On the right of a toy rover's tail, a bracket must hold one end of a tilting solar panel frame. Measure from the axis of the housing's tail peg, and sideways from the rover's middle. The peg is a hexagon, 5.2 mm across flats, with two corners level, one ahead and one behind. It is split through them, half on the upper housing and half on the lower, and ends at 29.8 with a 1.8 mm pilot for a 2.3 x 6 screw with a 4.4 mm head. The rover's side skin, with its bolt head, reaches 27.15.

The frame's pivot is 27.5 behind the peg and 28.3 above it. The frame reaches 21 mm ahead of the pivot and behind it, and 3.5 above and below. The frame's side is at 31.5, and a 4.8 mm pin runs out from there to 34.7. Under the pin's middle plane the frame has a key, reaching 3.8 mm back from the axis, 1.2 thick and 1.4 long. The bracket must let the panel go from level to 60 degrees, rear edge down, and stop it at both ends. The panel weighs 6 g, but a child's hand moves it. 100,000 a year.

The panel hangs 27.5 mm behind one screw, and a hand on it would turn a round joint. So the foot has a hexagon socket, 5.3 mm across flats and 2.5 deep, that takes the turning, while the screw only pulls a 1.2 mm web against the peg's end. Its head sits in a bore from outside. The socket also keeps the peg's halves together round the screw.

From the foot an arm rises to the pivot. Its inner face is at 31.7, which leaves 0.2 mm to the frame. Ahead of the frame the arm thickens inward, to 29.8; the frame's front corner swings past it with 0.6 mm to spare. The neck between foot and arm reaches in to 30.2, but stays 4.2 mm under the frame. The pivot runs in a 5 mm bore, so this side turns freely.

Round the bore I sink a recess 1.4 mm deep for the key. It is shaped as the key's sweep through 60 degrees, and its two ends are the stops, so no extra part is needed.

It is one ABS moulding, parted at the arm's inner face, with foot and arm hollowed to walls of about 1.1 mm. One place in the arm misses that: from 5.6 to 18.2 mm behind the peg the arm's outer wall is 2.3 mm, and would cool late and sink. Before the mould is cut, the hollow must go 1.2 mm deeper there, from 5.6 to 17.0, which leaves a 1.1 mm wall at the step in the outer face. The arm stays solid round the pivot and its stops, where the hand's force arrives. The neck is solid too, 6.5 by 2.9 mm, and stays so, as all the force on this side passes through it. It will sink a little, but in the 2.2 mm gap between foot and arm, where it hardly shows.

CAD program (CadQuery, mm):

```python
"""Right support."""

import math
import cadquery as cq


def polar(radius, angle, about=(0, 0)):
    return (about[0] + radius * math.cos(math.radians(angle)), about[1] + radius * math.sin(math.radians(angle)))


def bearing(a, b):
    return math.degrees(math.atan2(b[1] - a[1], b[0] - a[0]))


def shifted(points, by):
    return [(x + by[0], y + by[1]) for x, y in points]


FIRM = 1.1
BLEND = 0.6  # on the outer edges
LEAD_IN = 0.3
SCREW_CLEAR = 2.5
SCREW_WEB = 1.2
LENGTH = 104
TAIL_PEG_AF, TAIL_PEG_Y = 5.2, 29.8
PIVOT = (27.5, 28.3)
PIVOT_D = 5
PIVOT_RING_D = 6.8
TILT = 60
TILT_KEY = (3.8, 1.2, 1.4)
SUPPORT_Y, SUPPORT_SKIRT_Y, SUPPORT_FOOT_Y, SUPPORT_ARM_Y, SUPPORT_CHEEK_Y = 31.7, 27.3, 34.2, 35, 36.2
SUPPORT_FOOT = [(1.9, -7.3), (8.4, -2.6), (9.6, 17.4), (1.2, 17.4), (-7.3, 1.6), (-3.9, -5.6)]
SUPPORT_NECK, SUPPORT_STEP = [(2.7, 16), (9.2, 16), (9.2, 20.6), (2.7, 20.6)], (10, 13, 0.8)  # the step: from, to, deep
SUPPORT_ARM = [(-2, 19.6), (18.2, 19.6), (39.5, 25.3), (40.2, 32.3), (7.6, 32.3), (-2, 24)]
SUPPORT_CHEEK_X, SUPPORT_NOSE_X, SUPPORT_NOSE_Y, SUPPORT_BORE = 18.2, 5.6, 29.8, 5.6


def right(y):
    """The plane so far to the right of the middle; its coordinates are x and z, and negative extrusions go outward."""
    return cq.Workplane("XZ", origin=(0, y, 0))


def outline(points, radius=0, inset=0):
    wire = cq.Wire.makePolygon(points, close=True)
    if inset:
        wire = wire.offset2D(-inset, "intersection")[0]
    sketch = cq.Sketch().face(wire)
    if radius:
        sketch = sketch.vertices().fillet(radius).reset()
    return sketch


def hexagon(across_flats):
    """The corners of a hexagon, the first on +x."""
    return [polar(across_flats / 2 / math.cos(math.radians(30)), 60 * k) for k in range(6)]


def behind(sketch, x):
    """The part of a sketch up to x."""
    return sketch.copy().push([(x + LENGTH, 0)]).rect(2 * LENGTH, LENGTH, mode="s").reset()


def across(points):
    """A bar along x with a profile of (y, z)."""
    return cq.Workplane("YZ").polyline(points).close().extrude(LENGTH, both=True)


def bore(y, d, depth, at=(0, 0), draft=0, lead=LEAD_IN):
    """A hole with a lead-in; d is the size at the bottom."""
    way, mouth = math.copysign(1, depth), d / 2 + abs(depth) * math.tan(math.radians(draft))
    return (
        cq.Workplane("XY", origin=(at[0], y, at[1]))
        .polyline([(0, 0), (mouth + lead, 0), (mouth, way * lead), (d / 2, depth), (0, depth)])
        .close()
        .revolve(360, (0, 0), (0, 1))
    )


def make_right_support():
    """The origin is on the tail peg's axis, in the rover's middle."""
    split_plane = right(SUPPORT_Y)
    arm = (
        outline(SUPPORT_ARM)
        .vertices(">X or >>X[-2]").fillet(3.4).reset()
        .vertices("<X").fillet(2).reset()
    )
    cheek = behind(arm, SUPPORT_CHEEK_X)
    nose = behind(arm, SUPPORT_NOSE_X)
    arm_room = (
        outline(SUPPORT_ARM, inset=1.2)
        .vertices(">X or >>X[-2]").fillet(3.4 - 1.2).reset()
        .push([(SUPPORT_NOSE_X - LENGTH, 0)]).rect(2 * LENGTH, LENGTH, mode="s").reset()
        .push([PIVOT]).circle(TILT_KEY[0] + 0.6 + FIRM, mode="s").reset()
    )
    nose_room = behind(outline(SUPPORT_ARM, inset=1.5), SUPPORT_NOSE_X - 1.2)

    reach, thick, length = TILT_KEY
    swung = [polar(math.hypot(*corner), bearing((0, 0), corner) - TILT) for corner in ((reach + 0.4, -thick), (0, -thick))]
    key_way = shifted([(0, 0), *(polar(reach + 0.4, -TILT * k / 3) for k in range(4)), *swung], PIVOT)

    start, end, deep = SUPPORT_STEP
    step = [(SUPPORT_FOOT_Y, start), (SUPPORT_FOOT_Y - deep, end), (SUPPORT_FOOT_Y - deep, 2 * end), (SUPPORT_FOOT_Y, 2 * end)]
    waist = [(SUPPORT_SKIRT_Y, start), (SUPPORT_NOSE_Y, end + 1), (SUPPORT_NOSE_Y, 2 * end), (SUPPORT_SKIRT_Y, 2 * end)]

    foot_room = (
        right(SUPPORT_SKIRT_Y)
        .placeSketch(outline(SUPPORT_FOOT, inset=FIRM))
        .extrude(SUPPORT_SKIRT_Y - (SUPPORT_FOOT_Y - FIRM), taper=1)
        .cut(across(shifted(step, (-FIRM, -0.3))))
        .cut(right(SUPPORT_FOOT_Y).circle((SUPPORT_BORE + 2.6) / 2).extrude(SUPPORT_FOOT_Y - SUPPORT_SKIRT_Y, taper=1))
    )

    foot = split_plane.placeSketch(outline(SUPPORT_FOOT, 0.8))
    support = (
        foot.extrude(SUPPORT_Y - SUPPORT_FOOT_Y, taper=3)
        .faces(">Y").edges().fillet(BLEND)
        .cut(across(step))
        .union(foot.extrude(SUPPORT_Y - SUPPORT_SKIRT_Y, taper=1, combine=False))
        .cut(across(waist))
        .union(right(SUPPORT_Y - 1.5).polyline(SUPPORT_NECK).close().extrude(-2.9))
    )
    for sketch, y in ((arm, SUPPORT_ARM_Y), (cheek, SUPPORT_CHEEK_Y)):
        support = support.union(
            split_plane.placeSketch(sketch)
            .extrude(SUPPORT_Y - y, taper=2, combine=False)
            .faces(">Y").edges().fillet(BLEND)
        )
    support = (
        support
        .union(split_plane.placeSketch(nose).extrude(SUPPORT_Y - SUPPORT_NOSE_Y, taper=1, combine=False))
        .cut(foot_room)
        .cut(split_plane.placeSketch(arm_room).extrude(SUPPORT_Y - (SUPPORT_ARM_Y - FIRM), combine=False))
        .cut(right(SUPPORT_NOSE_Y).placeSketch(nose_room).extrude(SUPPORT_NOSE_Y - (SUPPORT_CHEEK_Y - FIRM), taper=1))
    )

    # hexagon socket and screw seat
    support = (
        support
        .cut(right(SUPPORT_SKIRT_Y).polyline(hexagon(TAIL_PEG_AF + 0.1)).close().extrude(SUPPORT_SKIRT_Y - TAIL_PEG_Y))
        .cut(right(TAIL_PEG_Y).circle(SCREW_CLEAR / 2).extrude(-SCREW_WEB))
        .cut(bore(SUPPORT_FOOT_Y, SUPPORT_BORE - 0.3, TAIL_PEG_Y + SCREW_WEB - SUPPORT_FOOT_Y, draft=2))
    )

    # the frame's pivot, and the way that its key swings in
    return (
        support
        .cut(bore(SUPPORT_Y, PIVOT_D, SUPPORT_ARM_Y - SUPPORT_Y, PIVOT))
        .cut(right(SUPPORT_ARM_Y).moveTo(*PIVOT).circle(PIVOT_RING_D / 2).extrude(0.6))
        .cut(right(SUPPORT_Y).polyline(key_way).close().extrude(-length))
    )


result = make_right_support()
```
